A servo's reduction train needs its second compound gear, 100,000 a year. It turns freely on a fixed steel pin, Ø0.92 mm, in grease. Heights are in mm from the boss that carries it; the boss reaches at most 1.2 from the pin's axis.

- Driver: 10 teeth, module 0.2, 20°, shift +0.15, Ø2.48, 4.0 away toward +y, height −0.1 to 0.9. Ratio 3:1.
- Driven: 24 teeth, module 0.25, 20°, shift −0.4, Ø6.26, 4.0 away toward −y, height 0.9 to 1.9. Ratio 3:1.
- The driver's own wheel, Ø6.18, passes underneath with its top at −0.1.
- Another gear rests on this one at height 1.9.
- Torque at stall 6.2 mN m; up to 2,500 rpm.
- Damp air, 0 to 45 °C.

The ratios set 30 teeth on the wheel and 8 on the pinion. The pinion is the weak place: 6.2 mN m at its 1.0 mm working radius is 6.2 N on one tooth. Over 1.0 x 0.25 mm, with a Lewis factor near 0.47, that gives about 53 MPa. Plain nylon bears only 45 when damp; acetal bears 65 and hardly swells.

I mould wheel, pinion and bore in one shot. The bore is 0.97 mm, which leaves 0.05 mm of play on the pin, enough for a moulded hole that isn't drilled afterwards. The wheel is 0.8 mm thick and the pinion 1.1 mm long.

Three gates feed the wheel evenly from below. Another wheel passes only 0.1 mm under that face, so a gate stub could catch it. Each gate therefore sits in a dimple 1.0 mm across and 0.3 mm deep, outside the boss.

The part in CadQuery (millimetres):

```python
"""Second gear."""

from math import acos, cos, hypot, pi, radians, sin, sqrt, tan
import cadquery as cq

LEAD_IN = 0.1


class Stage:
    def __init__(self, module, pressure_angle, teeth, shifts, tips, centre):
        self.module, self.pressure_angle, self.teeth = module, pressure_angle, teeth
        self.shifts, self.tips, self.centre = shifts, tips, centre


STAGES = [
    Stage(0.15, 20, (10, 40), (0.15, -0.15), (1.88, 6.18), 3.75),
    Stage(0.2, 20, (10, 30), (0.15, -0.15), (2.48, 6.26), 4.0),
    Stage(0.25, 20, (8, 24), (0.4, -0.4), (2.66, 6.26), 4.0),
    *[Stage(0.3, 25, (8, 19), (0.1, -0.26), (3.05, 6.04), 4.0)] * 2,
]
BACKLASH = 0.1  # in modules
TIP_CLEARANCE = 0.05
RUNNING_PLAY = 0.03
LONG_PIN_BORE = 0.95
LONG_PIN_D = LONG_PIN_BORE - RUNNING_PLAY
MOULDED_PLAY = 0.05  # in the first and second gear, whose bores aren't drilled
SECOND_Z = (14.55, 15.35, 16.45)
GATES, GATE_R, DIMPLE_D, DIMPLE_DEPTH = 3, 1.7, 1.0, 0.3


def polar(r, angle):
    return (r * cos(angle), r * sin(angle))


def involute_gear(stage, member, aim, z):
    """The outline, at height z, of a stage's pinion (member 0) or wheel (1), with a tooth that points to aim. Below the lowest contact the root is one arc."""
    module, teeth, shift, alpha = stage.module, stage.teeth[member], stage.shifts[member], radians(stage.pressure_angle)
    base_r, mate_base_r = (module * stage.teeth[k] / 2 * cos(alpha) for k in (member, 1 - member))
    tip_r, mate_tip_r = (stage.tips[k] / 2 for k in (member, 1 - member))
    root_r = stage.centre - mate_tip_r - TIP_CLEARANCE
    lowest_contact = sqrt(stage.centre**2 - (base_r + mate_base_r) ** 2) - sqrt(mate_tip_r**2 - mate_base_r**2)
    start_r = hypot(base_r, max(lowest_contact - TIP_CLEARANCE, 0))

    def half_tooth(r):
        roll = acos(min(base_r / r, 1))
        return (pi / 2 + 2 * shift * tan(alpha) - BACKLASH / 2) / teeth + tan(alpha) - alpha - tan(roll) + roll

    flank = [(r, half_tooth(r)) for r in (start_r, (start_r + tip_r) / 2, tip_r)]
    step, foot = 2 * pi / teeth, half_tooth(start_r)
    outline = cq.Workplane("XY", origin=(0, 0, z)).moveTo(*polar(start_r, radians(aim) - foot))
    for k in range(teeth):
        at = radians(aim) + k * step
        rising, falling = [polar(r, at - a) for r, a in flank], [polar(r, at + a) for r, a in flank[::-1]]
        outline = (
            outline.threePointArc(*rising[1:])
            .lineTo(*falling[0])
            .threePointArc(*falling[1:])
            .threePointArc(polar(root_r, at + step / 2), polar(start_r, at + step - foot))
        )
    return outline.close()


def pinion(stage, toward, z):
    return involute_gear(STAGES[stage], 0, toward, z)


def wheel(stage, toward, z):
    return involute_gear(STAGES[stage], 1, toward + 180 / STAGES[stage].teeth[1], z)


def gate_dimples():
    """The gates' dimples in a gear's underside, so that their stubs can't catch the wheel below."""
    return cq.Workplane("XY").polarArray(GATE_R, 90, 360, GATES).circle(DIMPLE_D / 2).extrude(DIMPLE_DEPTH)


def lead_in_bore(d, height):
    """A bore up from z = 0, with a lead-in chamfer at its lower end."""
    return (
        cq.Workplane("XZ")
        .polyline([(0, 0), (d / 2 + LEAD_IN, 0), (d / 2, LEAD_IN), (d / 2, height), (0, height)])
        .close()
        .revolve(360, (0, 0, 0), (0, 1, 0))
    )


stage = 1
levels = SECOND_Z
bore = LONG_PIN_D + MOULDED_PLAY
driver_toward = 90
driven_toward = 270

bottom, wheel_top, top = levels
gear = (
    wheel(stage, driver_toward, 0)
    .extrude(wheel_top - bottom)
    .union(pinion(stage + 1, driven_toward, wheel_top - bottom).extrude(top - wheel_top))
    .cut(lead_in_bore(bore, top - bottom))
    .cut(gate_dimples())
)

result = gear
```
